In a needle gripper, a pair of flat bars straddles a fixed plastic guide block. This part ties the two bars together and slides in the block's slanted slots, dry, since grease would stain the cloth.

- Block: 9.5 mm wide, slots 4.05 mm wide. A well 5.3 mm wide runs down its middle.
- Bars: their inner faces stand 4.85 mm from the block's mid-plane on one side and 7.15 mm on the other. M2 countersunk screws hold them and reach 4.1 mm in.
- On the 7.15 side another bar slides past, between 4.85 and 6.85 mm out; its edge comes within 4 mm of this part's axis.
- Half of the pieces carry a bronze roller, 4 mm bore and 4 mm long, in the well. It brings 41 N.
- Needed: 2,000 a year.

The two bar faces are 12 mm apart, so that is the length. The running gap comes from a shoulder: a collar 2.3 mm long leaves 9.7 mm of shank for the 9.5 mm block, 0.1 mm free at each side. No shims or adjustment are needed.

The shank is 3.97 mm, which gives 0.08 mm of play in the slots and fits the roller's bore. The collar is 6 mm across. It gives the far bar a broad seat and stays 1 mm clear of the bar that slides past. Bending is small: 41 N between the block's walls, 7.4 mm apart at their middles, makes about 13 MPa.

303 turns cleanly and doesn't rust in a dry slot. Shank, shoulder and one end are cut in a single chucking, which keeps the shoulder square. Both ends are tapped M2, 4.8 mm deep. Polishing lowers the friction.

The model, in CadQuery:

```python
"""Guide pin. Its collar stands on z = 0."""

from math import radians, tan
import cadquery as cq

PITCH = {2: 0.4, 2.5: 0.45, 3: 0.5, 4: 0.7, 5: 0.8}
EDGE_BREAK = 0.3
LEAD_IN = 0.3
LEAD_ANGLE = 30  # chamfer on the shank's end, from the axis
BLOCK_W = 9.5
BAR_T = 2
BAR_PLAY, BAR_GAP = 0.1, 0.3  # to each side of the guide block, and between the far bar and the one that slides past
INNER_BAR_Y = BLOCK_W / 2 + BAR_PLAY
OUTER_BAR_Y = INNER_BAR_Y + BAR_T + BAR_GAP
PIN_D, PIN_COLLAR_D, PIN_THREAD_DEPTH = 3.97, 6, 4.8
PIN_L, PIN_COLLAR_L = OUTER_BAR_Y + INNER_BAR_Y, OUTER_BAR_Y - INNER_BAR_Y
BAR_SCREW_THREAD = 2


def half_section(*points):
    """The half section of a round piece, from (diameter, z) corners."""
    return cq.Workplane("XZ").polyline([(d / 2, z) for d, z in points]).close()


def tap_drill(thread):
    return round(thread - PITCH[thread], 2)


def lead_length(width):
    return width / tan(radians(LEAD_ANGLE))


edge = EDGE_BREAK / 2
mouth = BAR_SCREW_THREAD + LEAD_IN
drill = tap_drill(BAR_SCREW_THREAD)

pin = half_section(
    # collar and shank
    (mouth, 0), (PIN_COLLAR_D - 2 * edge, 0), (PIN_COLLAR_D, edge), (PIN_COLLAR_D, PIN_COLLAR_L - edge), (PIN_COLLAR_D - 2 * edge, PIN_COLLAR_L),
    (PIN_D, PIN_COLLAR_L), (PIN_D, PIN_L - lead_length(edge)), (PIN_D - 2 * edge, PIN_L), (mouth, PIN_L),
    # bore, threaded and countersunk at both ends
    (BAR_SCREW_THREAD, PIN_L - LEAD_IN / 2), (BAR_SCREW_THREAD, PIN_L - PIN_THREAD_DEPTH), (drill, PIN_L - PIN_THREAD_DEPTH),
    (drill, PIN_THREAD_DEPTH), (BAR_SCREW_THREAD, PIN_THREAD_DEPTH), (BAR_SCREW_THREAD, LEAD_IN / 2),
).revolve(360, (0, 0, 0), (0, 1, 0))

result = pin
```
